This is the inner half of a drone's arm, between hub and folding hinge. Measure x from the drone's centre.

Both neighbours have octagonal sockets for 39 mm across flats, with flats at top, bottom and sides. The hub stops the tube at x = 75 and lets it out at x = 168, where a collar is glued round it. At the outer end it must press on a foam seal at x = 357. M3 screws come in from outside and must hold in the tube: from above at x = 137, 323 and 351, from below at 86, 323 and 351, and from both sides at 323 and 351. On some arms an antenna lead enters from above at x = 337, through a bush 7.8 mm across. Two 4.5 mm power leads and a signal lead run inside.

The rotor lifts 150 N at x = 822. The arm works outdoors. Yearly need: 12,000.

The rotor's lift bends the tube most at the hub's mouth: 150 N x 654 mm = 98 N m. An octagon with 2 mm walls has a section modulus of about 2,280 mm³, so it sees 43 MPa. 6061-T6 yields at 276.

The screws decide more than the bending does. Two millimetres of wall would hold only four turns of an M3 thread, and nuts cannot be reached inside. At 12,000 a year an extrusion die of our own pays, so I put a land 6 mm wide inside each of the four screwed flats. It makes the metal 4.5 mm thick there, or nine turns, and still leaves 30 mm between opposite lands for the leads.

The bar is sawn to 282 mm, from x = 75 to 357. A jig places the tapped holes and the 8 mm lead hole. Tumbling takes off the burrs that would cut insulation, and anodising protects the metal outdoors.

The part in FreeCAD (millimetres):

```python
"""Inner tube. An octagonal extrusion, from the hub's inner saddle along +x."""

import FreeCAD as App
import Part
from FreeCAD import Vector
import math

SADDLES = ((75, 95), (157.5, 160.5))
SADDLE_SCREW = 86
ROOF_SCREW = 137
TUBE_AF = 39
TUBE_WALL = 2
TUBE_CORNER = 3
TUBE_START = SADDLES[0][0]
LAND_W, LAND_T = 6, 4.5  # inside four of the tube's flats, for the screws' threads
FOLD_X = 372
WALL_U = -13
HINGE_SCREWS, ANTENNA_U, COAX_HOLE = (-49, -21), -35, 8
SEAL_T = 3
SEAL_SQUEEZE = 1
TUBE_END = FOLD_X + WALL_U - SEAL_T + SEAL_SQUEEZE


def tan(angle):
    return math.tan(math.radians(angle))


def both_sides(right):
    """A closed outline from its right half, which runs toward +y."""
    return [*right, *[(-x, y) for x, y in reversed(right)]]


def octagon(across_flats):
    a, b = across_flats / 2, across_flats / 2 * tan(22.5)
    return both_sides([(b, -a), (a, -b), (a, b), (b, a)])


def prism(points, radius=0):
    """A (y, z) outline extruded over the tube's length, its long edges rounded."""
    corners = [Vector(TUBE_START, y, z) for y, z in points]
    face = Part.Face(Part.makePolygon(corners + corners[:1]))
    body = face.extrude(Vector(TUBE_END - TUBE_START, 0, 0))
    if radius:
        long_edges = [e for e in body.Edges if e.BoundBox.XLength > 1]
        body = body.makeFillet(radius, long_edges)
    return body


def bore(body, d, height, places, direction):
    """Cut round holes, d across, from each place along the direction."""
    return body.cut([Part.makeCylinder(d / 2, height, place, direction) for place in places])


LAND_TURNS = (0, 90, 180, 270)  # left flank, top, right flank, bottom


def land_outline():
    """A land on the tube's left flank, from the wall and back to it."""
    wall, crest, half = TUBE_AF / 2 - TUBE_WALL, TUBE_AF / 2 - LAND_T, LAND_W / 2
    return [(wall, -half - 1), (crest, -half), (crest, half), (wall, half + 1)]


UP, DOWN = Vector(0, 0, 1), Vector(0, 0, -1)

tube = prism(octagon(TUBE_AF), TUBE_CORNER)
tube = tube.cut(prism(octagon(TUBE_AF - 2 * TUBE_WALL), TUBE_CORNER - TUBE_WALL))
land = prism(land_outline())
for turn in LAND_TURNS:
    tube = tube.fuse(land.rotated(Vector(0, 0, 0), Vector(1, 0, 0), turn))
tube = tube.removeSplitter()

stations = [FOLD_X + u for u in HINGE_SCREWS]
tube = bore(tube, 3, TUBE_AF, [Vector(x, 0, 0) for x in (ROOF_SCREW, *stations)], UP)
tube = bore(tube, 3, TUBE_AF, [Vector(x, 0, 0) for x in (SADDLE_SCREW, *stations)], DOWN)
tube = bore(tube, 3, 2 * TUBE_AF, [Vector(x, TUBE_AF, 0) for x in stations], Vector(0, -1, 0))
tube = bore(tube, COAX_HOLE, TUBE_AF, [Vector(FOLD_X + ANTENNA_U, 0, 0)], UP)

result = tube
Part.show(result)
```
